We need the middle wheel of a sliding three-wheel cluster in a milling machine's gearbox.

It is driven by a wheel with 41 teeth of module 2.5, 10 mm wide and 107.5 mm across the tips, at 117.5 mm between the axes. The driver brings 79.5 N m, and briefly 174 N m when the motor starts. Our wheel sits on a 50 mm sleeve with a key 8 x 7 x 20, whose middle lies 12 mm behind the wheel's front face. The shift fork pushes on that face. The next wheel's teeth begin 26 mm behind it.

Mind the shifting: the driver comes in from behind while the slow pair is still in mesh. When that pair lets go, the driver's front stands 12 mm behind our front face. Up to then the two must not touch.

Shifts are made at rest, by hand, under dripping oil. The cluster reaches 3140 rpm. Make it for 200 machines a year, one in each.

The centre distance leaves 53 teeth. They are 10 mm wide and start at the front face, so 2 mm of neutral remain when the slow pair lets go. Teeth over the wheel's full length would mesh while that pair still drives, and lock the gearbox.

The wheel itself is 24 mm long, because a 10 mm seat could not hold the 20 mm key. Behind the teeth it is turned down to 125 mm, just under their roots, and the driver's tips pass it with 1.25 mm to spare.

The driver pushes with 79.5 N m / 51.25 mm = 1.55 kN. With a form factor of 0.41 that is 1550 / (10 x 2.5 x 0.41) = 151 MPa at the root, or 330 at starting. The steel is 16MnCr5, hobbed and case-hardened, since the tooth ends strike each other in shifting. A 1 mm chamfer on the tips alone would only break the corners: the flanks would still end square, 3.8 mm apart at the pitch circle, and in 96% of all positions a tooth would butt against a tooth and not be led into the gap. Rounding the flanks off by 1 mm would leave flats of 1.8 mm, which still meet in 45%. So over its last 1 mm each tooth is milled down to a fifth of its thickness, 0.8 mm, and its tip drops by 1 mm. Both ends are tapered, since the driver comes in from behind out of the slow speed and from the front out of the fast one. The driver's designer is asked to taper its 41 teeth in the same way, to a fifth over 1 mm at both ends. Flats then meet in 19% of positions, and there the spindle has to be turned a little by hand. The tapers leave 8 mm of full flank, and 1550 / (8 x 2.5 x 0.41) = 189 MPa at the root, or 414 at starting, which the case-hardened steel still bears. The bore is ground 0.02 mm tight on the sleeve.

The model, in CadQuery:

```python
"""Triple gear 53."""

import math
import cadquery as cq


def polar(radius, angle):
    return radius * math.cos(math.radians(angle)), radius * math.sin(math.radians(angle))


KEYS = {6: (6, 3.5, 2.8), 8: (7, 4, 3.3), 20: (12, 7.5, 4.9)}  # DIN 6885 by width: height, depth in the shaft, in the hub
PRESS = 0.02
MAIN_MODULE = 2.5
TRIPLE_TEETH = ((17, 77), (41, 53), (67, 27))  # fixed on the second shaft, sliding on the third
TRIPLE_WIDE = 24
GEAR_FACE = 10
TOOTH_END = 0.2  # the share of its thickness that a tooth keeps at its ends


def turned(points):
    """A profile (radius, z) revolved about the Z axis."""
    return cq.Workplane("XZ").polyline(points).close().revolve(360, (0, 0, 0), (0, 1, 0))


def fitted_bore(d, z0, z1):
    """A through bore with a lead-in at each end."""
    return turned([(0, z0), (d / 2 + 0.5, z0), (d / 2, z0 + 0.5), (d / 2, z1 - 0.5), (d / 2 + 0.5, z1), (0, z1)])


def keyway(d, z0, z1, wide=8):
    return (
        cq.Workplane("XY", origin=(0, 0, z0))
        .box(d / 2 + KEYS[wide][2], wide, z1 - z0, centered=(False, True, False))
    )


def flank(module, count, thin=0.06):
    """Three points of a 20 degree involute flank: (radius, angle from the tooth's middle)."""
    pitch = module * count / 2
    base = pitch * math.cos(math.radians(20))
    involute = lambda r: math.tan(math.acos(base / r)) - math.acos(base / r)
    half = (math.pi / 2 - thin) / count + involute(pitch)
    return [(r, math.degrees(half - involute(r))) for r in (max(base, pitch - 1.25 * module), pitch, pitch + module)]


def gear_outline(module, count, z, edge=0):
    """The outline at height z, with a tooth on +x; edge lowers the tips at an end, where the teeth are slim."""
    side = flank(module, count)
    if edge:
        side = [(min(r, module * (count / 2 + 1) - edge), b * TOOTH_END) for r, b in side]
    profile = cq.Workplane("XY", origin=(0, 0, z))
    for k in range(count):
        a = 360 * k / count
        rising = [polar(r, a - b) for r, b in side]
        falling = [polar(r, a + b) for r, b in reversed(side)]
        profile = profile.lineTo(*rising[0]) if k else profile.moveTo(*rising[0])
        profile = (
            profile.threePointArc(rising[1], rising[2])
            .lineTo(*falling[0])
            .threePointArc(falling[1], falling[2])
        )
    return profile.close().val()


def teeth(module, count, wide, edge):
    """A spur gear's disc; its teeth taper over the last edge at both ends, which leads them into mesh."""
    sections = [gear_outline(module, count, z, end) for z, end in ((0, edge), (edge, 0), (wide - edge, 0), (wide, edge))]
    return cq.Workplane("XY").add(cq.Solid.makeLoft(sections, True))


def make_gear(module, count, wide, d, hub, long, key=8, edge=1):
    """A spur gear, pressed on its shaft over a key; the hub lies above the teeth."""
    return (
        teeth(module, count, wide, edge)
        .union(cq.Workplane("XY", origin=(0, 0, wide)).circle(hub / 2).extrude(long - wide))
        .cut(fitted_bore(d - PRESS, 0, long))
        .cut(keyway(d, 0, long, key))
    )


count = TRIPLE_TEETH[1][1]
long = TRIPLE_WIDE

result = make_gear(MAIN_MODULE, count, GEAR_FACE, 50, MAIN_MODULE * (count - 3), long, edge=1)
```
